An outdoor transformer cabinet stands with its back half a metre from a building, where nobody can service it, and needs a rear wall that keeps out dust and rain to IP54 and bears its own weight and a share of a 15 kg rim and roof. The cabinet's end walls are 888 mm apart inside and turn inward at the rear as two lips with 830 mm between them; the wall lies against the lips' inner faces and fills the 1055 mm from the floor's top to the underside of the roof rim, while the floor's rear edge stops 1.2 mm in front of those faces. Cooling air passes only through the cabinet's ends, and 300 cabinets are built a year.

This side needs no access and no air, so the wall is a plain rectangle without holes or folds: 860 × 1055 mm, laser cut from 2 mm DC01, welded in and then powder coated.

The width gives a 15 mm lap behind each lip. If the folded end walls come out a little wide or narrow, the lap changes and the seam still closes; a sheet cut to fit between the lips would show the error as a gap. At each side 14 mm stays free to the end wall, which keeps the sheet's edge out of the corner bend.

The thickness also matters at the bottom. The floor stops 1.2 mm short of the lips, so a 2 mm sheet stands on it with 0.8 mm of its thickness. A 1 mm sheet would miss the floor's edge by 0.2 mm and have to be held up for welding.

CAD program (OpenSCAD, mm):

```openscad
// Back wall.

$fn = 96;

height = 1150;
sheet = 2;
plate = 4;
back_w = 830;   // between the shell's two rear lips
back_lap = 15;  // the back wall's lap behind each
roof_stop = 5;
foot_h = 80;
rim_z = height - sheet - roof_stop - plate;
length = back_w + 2 * back_lap;
width = rim_z - foot_h - plate;
thickness = sheet;

translate([-length / 2, -width / 2, 0])
    cube([length, width, thickness]);
```
